Closes a throttle's gear case and carries its plug. Heights from the joint face; y sideways, z up from the throttle shaft.

- Case outline: 58 x 111 mm; 3.3 mm holes at (±28.5, 22.5), (±32, -18.5), (±26, -77.5)
- Rubber ring, 1.3 x 3 mm, 0.8 mm inside that outline, squeezed 0.6 mm
- Gear pin, 5 mm, at z -30, to height 15.5; its wheel, 46 mm across, to 11, hub to 12.3
- Motor's pinion, 11.7 mm across, at z -57.2, to height 12; sector gear on the throttle shaft, 48 mm across, to 5
- Motor blades at y ±10, z -61.4, to height 7
- Sensor board: y ±12, z -13.5 to 8.5, underside at 13, top at 14, 2.2 mm screws at (±8.5, 3), solder holes at y ±2 and ±6, z -9, to be potted
- Six conductors, 0.6 mm strip at height 17.1, from plug to board and motor
- Sealed plug: enters at y -49, six contacts at 5.9 mm, centred on z -46.6
- Room: 30 mm high
- -30 to 120 °C, splash
- 200,000 a year

PBT-GF30 insulates, keeps its size in damp and can be moulded over the six conductors. A slide forms the connector.

The main walls are 2.5 mm. The roof is 3.4 mm and its inner face lies at the conductors' level, so sheaths 0.9 mm thick run under them and bury the tracks. The dome follows the gears in three round lobes, with over 1 mm round the large wheel, and gussets brace it against the lower step and rim.

A groove 2.2 mm wide and 2.4 mm deep takes the 3 mm ring and leaves it 0.6 mm proud. A socket with a 5.15 mm bore steadies the gear pin's free end. Two pillars carry the board, and a rib across the roof dams its potting.

The connector's shell has guide rails, a catch and barriers between the pins. It runs on 2.5 mm behind the socket's floor, so that a sideways pull on the plug has a proper root to work against.

CAD program (FreeCAD, mm):

```python
"""Cover, built on its joint face: the program's x is the brief's y, its y the brief's z, and its z the height."""

import FreeCAD as App
import Part
from FreeCAD import Vector
from math import atan2, cos, degrees, hypot, radians, sin, sqrt, tan

AXIS_Z = 84  # the shaft over the cover's lowest edge
DRAFT = 1
COVER_X = 65
CASE = [(0, 32), (15, 31.5), (29, 15.5), (29, -68.5), (17.5, -78.8), (0, -79.3)]  # half of the gear case: y, z
LIP = [(0, 36), (17, 35.5), (33.5, 24.5), (33.5, -72), (28, -83), (0, -AXIS_Z)]
WALL = 2.5
RIVETS = [(side * y, z) for side in (-1, 1) for y, z in ((28.5, 22.5), (32, -18.5), (26, -77.5))]
RIVET_HOLE = 3.3
PINION, WHEEL, SMALL, SECTOR = (0.8, 12, 0.3), (0.8, 56, -0.3), (1.25, 11, 0.3), (1.25, 37, -0.3)
PIN_Z = -SMALL[0] * (SMALL[1] + SECTOR[1]) / 2
MOTOR_Z = PIN_Z - PINION[0] * (PINION[1] + WHEEL[1]) / 2
PIN_D = 5
GEAR_END = 77.3
BLADE_Y = 10
RIM_H, STEP_H, ROOF_H, TOP_H = 5.3, 12, 17.1, 20.5
STEP_R, STEP_TOP, STEP_BOTTOM = 28.3, 30, -77.7
LOBES = [(0, 19.5), (PIN_Z, 26.7), (MOTOR_Z, 20.3)]
GROOVE = -0.8
GROOVE_W = 2.2
GROOVE_H = 2.4
PLUG_Y, PLUG_L, PLUG_Z, PLUG_H, PLUG_SIZE, PLUG_WALL = -29.5, 19.5, -46.6, 15.2, (12.3, 43.2), 1.2
PLUG_ROOT = 2.5  # the shell and its rails run on behind the connector's floor
PIN_PITCH, PIN_TIP, STRIP_T, TRACK_W, STRIP_R = 5.9, -41, 0.6, 1.5, 1.2
PINS = [PLUG_Z + (2.5 - k) * PIN_PITCH for k in range(6)]  # output 1, 5 V, output 2, ground, motor, motor
SHEATH_W, SHEATH_T, SUPPORT_D, SUPPORT_Y = 4.2, 0.9, 1.2, -20  # plastic over the tracks, and the mould's pins that carry them
FORK_W, FORK_SLOT, FORK_THROAT, FORK_DEPTH, FORK_END = 3.8, 1.4, 0.6, 10.2, 0.5
BOARD_H = 13
BOARD_T = 1
BOARD_SCREWS = [(-8.5, 3), (8.5, 3)]
PADS = (-6, -2, 2, 6)
PAD_Z = -9
DAM_Z, POTTING_H = PAD_Z - 5.6, 12
BEND_OUT = STRIP_R + (STRIP_T + TRACK_W) / 2  # from a track's last point to the middle of its leg
TRACKS = [[(PIN_TIP + TRACK_W / 2, z), (y, z), (y, PAD_Z - BEND_OUT)] for y, z in zip(PADS, PINS)] + [
    [(PIN_TIP + TRACK_W / 2, PINS[4]), (0, PINS[4]), (0, PINS[5]), (BLADE_Y - BEND_OUT, PINS[5])],
    [(PIN_TIP + TRACK_W / 2, PINS[5]), (-BLADE_Y - BEND_OUT, PINS[5])]]


def polar(r, angle):
    return r * cos(radians(angle)), r * sin(radians(angle))


def level(z):
    return App.Placement(Vector(0, 0, z), App.Rotation())


def shell_at(offset):
    """The connector's plane, moved out along the plug's way."""
    return App.Placement(Vector(PLUG_Y - offset, PLUG_Z, PLUG_H), App.Rotation(Vector(0, 1, 0), -90))


def plate(points):
    return Part.Face(Part.makePolygon([*points, points[0]]))


def corners(outline, inset=0, z=0):
    """The turn, start, middle and end of each corner of an outline that is drawn in by inset.

    An outline lists its corners anticlockwise as x, y, radius: the centre of an arc, hollow if the radius
    is negative, or a sharp corner if it is 0. Straight lines join them.
    """
    normals = []
    for (x0, y0, r0), (x1, y1, r1) in zip(outline, outline[1:] + outline[:1]):
        way = Vector(x1 - x0, y1 - y0, 0)
        along = round((r0 - r1) / way.Length, 12)
        way.normalize()
        normals.append(way * along + way.cross(Vector(0, 0, 1)) * sqrt(1 - along ** 2))
    found = []
    for i, (x, y, r) in enumerate(outline):
        before, after = normals[i - 1], normals[i]
        centre = Vector(x, y, z)
        if r:
            turn = degrees(atan2(before.cross(after).z, before.dot(after)))
            if r > 0:
                turn %= 360
            half = App.Rotation(Vector(0, 0, 1), turn / 2).multVec(before)
            found.append((turn, *[centre + normal * (r - inset) for normal in (before, half, after)]))
        else:
            point = centre - (before + after) * (inset / (1 + before.dot(after)))
            found.append((0, point, point, point))
    return found


def flat(outline, inset=0, z=0):
    """The face inside an outline."""
    found = corners(outline, inset, z)
    edges = []
    for (turn, start, middle, end), following in zip(found, found[1:] + found[:1]):
        if turn:
            edges.append(Part.Arc(start, middle, end).toShape())
        if end.distanceToPoint(following[1]) > 1e-6:
            edges.append(Part.makeLine(end, following[1]))
    return Part.Face(Part.Wire(edges))


def drafted(outline, plane, length, draft=DRAFT):
    """An outline raised from a plane, narrowing as it goes."""
    inset = abs(length) * tan(radians(draft))
    foot, head = corners(outline), corners(outline, inset, length)
    faces = [flat(outline), flat(outline, inset, length)]
    for i, (x, y, _) in enumerate(outline):
        turn, start, _, end = foot[i]
        if turn:
            slope = Part.makeLine(start, head[i][1])
            faces += slope.revolve(Vector(x, y, 0), Vector(0, 0, turn), abs(turn)).Faces
        j = (i + 1) % len(outline)
        if end.distanceToPoint(foot[j][1]) > 1e-6:
            faces.append(plate([end, foot[j][1], head[j][1], head[i][3]]))
    solid = Part.makeSolid(Part.makeShell(faces))
    solid.Placement = plane
    return solid


def domed(outline, plane, length, radius):
    """An outline of arcs alone, raised from a plane and narrowing as it goes, with its top edge rounded."""
    slope = radians(DRAFT)
    z = length - radius
    inset = z * tan(slope) + radius / cos(slope)
    rings = [
        corners(outline),
        *[corners(outline, inset - radius * cos(a), z + radius * sin(a)) for a in (slope, (slope + radians(90)) / 2)],
        corners(outline, inset, length),
    ]
    faces = [flat(outline), flat(outline, inset, length)]
    for (x, y, _), *ring in zip(outline, *rings):
        turn = ring[0][0]
        foot, low, middle, top = [corner[1] for corner in ring]
        for edge in (Part.makeLine(foot, low), Part.Arc(low, middle, top).toShape()):
            faces += edge.revolve(Vector(x, y, 0), Vector(0, 0, turn), abs(turn)).Faces
    solid = Part.makeSolid(Part.makeShell(faces))
    solid.Placement = plane
    return solid


def boss(r, x, y, length):
    """A round boss that hangs from the roof, narrowing as it goes."""
    return Part.makeCone(r, r - length * tan(radians(DRAFT)), length, Vector(x, y, ROOF_H), Vector(0, 0, -1))


def rounded(points, radius):
    centres = [corner[1] for corner in corners([(x, y, 0) for x, y in points], radius)]
    return [(centre.x, centre.y, radius) for centre in centres]


def oblong(x0, x1, y0, y1, radius=0):
    r = radius
    return [(x0 + r, y0 + r, r), (x1 - r, y0 + r, r), (x1 - r, y1 - r, r), (x0 + r, y1 - r, r)]


def case_outline(half=CASE, radius=8):
    points = [*half[::-1], *[(-y, z) for y, z in half[1:-1]]]
    return [corner if abs(point[0]) > 1 else (*point, 0) for point, corner in zip(points, rounded(points, radius))]


def lip_outline():
    outline = case_outline(LIP, 5)
    x, y = RIVETS[4]
    hollow_x = LIP[2][0] + 2
    rise = sqrt((4.2 + 2) ** 2 - (hollow_x - x) ** 2)
    right = [(hollow_x, y - rise, -2), (x, y, 4.2), (hollow_x, y + rise, -2)]
    left = [(-x, y, r) for x, y, r in right[::-1]]
    return outline[:3] + right + outline[3:8] + left + outline[8:]


def make_track(k, width, height):
    boxes = []
    for a, b in zip(TRACKS[k], TRACKS[k][1:]):
        corner = Vector(min(a[0], b[0]) - width / 2, min(a[1], b[1]) - width / 2, 0)
        boxes.append(Part.makeBox(abs(b[0] - a[0]) + width, abs(b[1] - a[1]) + width, height, corner))
    tip = boxes[0].BoundBox.XMin
    track = boxes[0].makeChamfer(
        0.4, [e for e in boxes[0].Edges if e.BoundBox.XMax < tip + 0.1 and e.BoundBox.YLength < 0.1])
    for box in boxes[1:]:
        track = track.fuse(box)
    return track


def leg_outline(k):
    """A conductor's leg, along x from its bend: a solder tail, or a fork that grips a motor terminal."""
    w, root = TRACK_W / 2, ROOF_H - STRIP_R
    if k < len(PADS):
        end = root - BOARD_H + 0.6
        return [(0, -w), (end, -w), (end, w), (0, w)]
    end = root - FORK_END
    half = [(0, w), (2.5, w), (3.5, FORK_W / 2), (end, FORK_W / 2 - 0.2), (end, 1), (end - 1.5, FORK_THROAT / 2), (end - 3, FORK_SLOT / 2),
            (end - FORK_DEPTH, FORK_SLOT / 2)]
    return [(x, -y) for x, y in half] + half[::-1]


def make_conductor(k):
    up = Vector(0, 0, 1)
    end = Vector(*TRACKS[k][-1], 0)
    way = (end - Vector(*TRACKS[k][-2], 0)).normalize()
    side = up.cross(way)
    centre = end + way * (TRACK_W / 2) - up * STRIP_R
    w, low, high = TRACK_W / 2, STRIP_R, STRIP_R + STRIP_T
    section = plate([centre + side * x + up * y for x, y in ((-w, low), (w, low), (w, high), (-w, high))])
    bend = section.revolve(centre, side, 90)
    leg = plate([centre + way * STRIP_R - up * x + side * y for x, y in leg_outline(k)]).extrude(way * STRIP_T)
    return make_track(k, TRACK_W, STRIP_T).fuse(bend).fuse(leg)


def step_outline(grow=0):
    r, low = STEP_R + grow, STEP_BOTTOM - grow
    y = STEP_TOP - STEP_R
    points = [(-r, y), (-r, low + 9.5), (17 - r, low), (r - 17, low), (r, low + 9.5), (r, y)]
    return rounded(points, 6 + grow)[1:-1] + [(0, y, r)]


def lobe_outline(grow=0):
    right = []
    for (y0, r0), (y1, r1) in zip(LOBES, LOBES[1:]):
        a, b, pitch = r0 + 6, r1 + 6, y0 - y1
        drop = (pitch ** 2 + a ** 2 - b ** 2) / (2 * pitch)
        right.append((sqrt(a ** 2 - drop ** 2), y0 - drop, grow - 6))
    left = [(-x, y, r) for x, y, r in right]
    top, middle, bottom = [(0, y, r + grow) for y, r in LOBES]
    return [top, left[0], middle, left[1], bottom, right[1], middle, right[0]]


def gusset(at, angle, length, height, sag=0):
    """A rib that leans on a wall at the point at, and runs out the way of the angle; its back is hollow by sag."""
    rib = Part.makeWedge(-2, 0, -0.7, -0.55, -2, length, height, 0.7, 0.55, 0.1)
    if sag:
        (x0, y0), (x1, y1) = (length, 0.3), (0.4, height)
        chord = hypot(x1 - x0, y1 - y0)
        middle = ((x0 + x1) / 2 - sag * (y1 - y0) / chord, (y0 + y1) / 2 + sag * (x1 - x0) / chord)
        start, end, corner = Vector(x0, y0, -1), Vector(x1, y1, -1), Vector(length, height, -1)
        hollow = Part.Wire([
            Part.Arc(start, Vector(*middle, -1), end).toShape(),
            Part.makeLine(end, corner),
            Part.makeLine(corner, start),
        ])
        rib = rib.cut(Part.Face(hollow).extrude(Vector(0, 0, 2)))
    rib.Placement = App.Placement(Vector(*at), App.Rotation(angle, 0, 90))
    return rib


def cover_room():
    roof = level(ROOF_H)
    room = (
        drafted(step_outline(-WALL), level(0), STEP_H - WALL)
        .fuse(drafted(lobe_outline(-WALL), level(RIM_H), ROOF_H - RIM_H))
        .fuse(drafted(oblong(WALL - STEP_R, -10, PINS[5] - 6.8, PINS[0] + 7, 1.5), level(0), ROOF_H))
    )
    # buries the conductors
    sheath = make_track(0, SHEATH_W, SHEATH_T)
    for k in range(1, len(PINS)):
        sheath = sheath.fuse(make_track(k, SHEATH_W, SHEATH_T))
    for y, z in [(SUPPORT_Y, z) for z in PINS] + [track[1] for track in TRACKS[:-1]]:
        sheath = sheath.cut(Part.makeCylinder(SUPPORT_D / 2, SHEATH_T, Vector(y, z, 0)))
    room = room.cut(sheath.translated(Vector(0, 0, ROOF_H - SHEATH_T)))
    ribs = [boss(4.6, 0, PIN_Z, ROOF_H - (GEAR_END + 0.3 - COVER_X)),  # socket of the gear pin
            *[boss(2.6, *at, ROOF_H - BOARD_H - BOARD_T) for at in BOARD_SCREWS],
            drafted(oblong(-10, 10, DAM_Z, PAD_Z - 3.3), roof, BOARD_H + BOARD_T - ROOF_H),  # carries the board's edge
            drafted(oblong(-STEP_R, STEP_R, DAM_Z - 0.8, DAM_Z + 0.8), roof, POTTING_H - 0.1 - ROOF_H),  # dams the potting
            *[drafted(oblong(y - 2.6, y + 1.4, PINS[5] - 3, PINS[5] + 3, 0.8), roof, -2) for y in (-BLADE_Y, BLADE_Y)]]
    for rib in ribs:
        room = room.cut(rib)
    return room


dome = domed(lobe_outline(), level(RIM_H), TOP_H - RIM_H, 1.5)
cover = (
    drafted(lip_outline(), level(0), RIM_H)
    .fuse(drafted(step_outline(), level(RIM_H), STEP_H - RIM_H))
    .fuse(dome)
    .fuse(drafted(oblong(PLUG_Y - 0.1, -10, PLUG_Z - 24, PLUG_Z + 24.4, 1), level(RIM_H), TOP_H - RIM_H - 0.7, 0.6))
)

# gussets on the dome, the step and the rim
for angle in (90, 115, 142, 166, 192, 65, 38, 14, -12):
    cover = cover.fuse(gusset((*polar(LOBES[0][1], angle), STEP_H), angle, 6.5, TOP_H - STEP_H - 1.5, 1.4))
for side in (-1, 1):
    for y, z, length in ((12, 27.2, 7.5), (21, 20.5, 8), (26.3, 11.8, 7)):
        cover = cover.fuse(gusset((side * y, z, RIM_H), 90, length, STEP_H - RIM_H - 0.6))
    for z, height in ((0, 2.5), (-12.5, 3.5)):
        cover = cover.fuse(gusset((side * STEP_R, z, RIM_H), 90 - side * 90, 3, height))
    cover = cover.fuse(gusset((side * 10, STEP_BOTTOM, RIM_H), -90, 5.5, STEP_H - RIM_H - 0.6))

# connector shell, with the guide rails and the catch of a six-way sealed plug
w, h = PLUG_SIZE[0] / 2, PLUG_SIZE[1] / 2
cover = cover.fuse(drafted(oblong(-w, w, -h, h, 4.6), shell_at(-PLUG_ROOT), PLUG_L + PLUG_ROOT, 0.7))
for y in (-5, 5):
    cover = cover.fuse(
        drafted(oblong(w - 1, w + 2.4, y - 0.8, y + 0.8), shell_at(-PLUG_ROOT), PLUG_L + PLUG_ROOT - 1.5, 0.7))
for y in (-h, h):  # keys at its ends
    cover = cover.fuse(drafted(oblong(-1.2, 1, y - 1.2, y + 1.2), shell_at(-0.5), 7, 1))
catch = plate([
    Vector(PLUG_Y - y, PLUG_Z - 2.1, PLUG_H + w + z) for y, z in ((9, -0.6), (9, 1.6), (11, 1.6), (16, -0.6))
]).extrude(Vector(0, 2 * 2.1, 0))
cover = cover.fuse(catch)
w, h = w - PLUG_WALL - 0.25, h - PLUG_WALL - 0.25
cover = cover.cut(drafted(oblong(-w, w, -h, h, 3.2), shell_at(PLUG_L), -PLUG_L, 0.7))
for z in PINS:
    cover = cover.cut(drafted(oblong(-3.9, -1.1, z - PLUG_Z - 2.4, z - PLUG_Z + 2.4, 0.9), shell_at(0.1), -1.6, 2))
for z in PINS[1:]:  # barriers between the pins
    y = z + PIN_PITCH / 2 - PLUG_Z
    cover = cover.fuse(drafted(oblong(-0.4, 3.2, y - 0.5, y + 0.5), shell_at(-0.1), 1.6))

cover = cover.cut(cover_room())
outer, inner = [
    flat(case_outline(), -(GROOVE + side * GROOVE_W / 2)).extrude(Vector(0, 0, GROOVE_H)) for side in (1, -1)]
cover = cover.cut(outer.cut(inner))
for y, z in RIVETS:
    cover = cover.cut(Part.makeCylinder((RIVET_HOLE + 0.3) / 2, RIM_H, Vector(y, z, 0)))
for y, z in BOARD_SCREWS:
    cover = cover.cut(Part.makeCylinder(1.85 / 2, 6.2, Vector(y, z, BOARD_H)))
cover = cover.cut(Part.makeCylinder((PIN_D + 0.15) / 2, ROOF_H - 0.9, Vector(0, PIN_Z, 0)))
for k in range(len(PINS)):
    cover = cover.cut(make_conductor(k).translated(Vector(0, 0, ROOF_H)))

result = cover.removeSplitter()
Part.show(result)
```
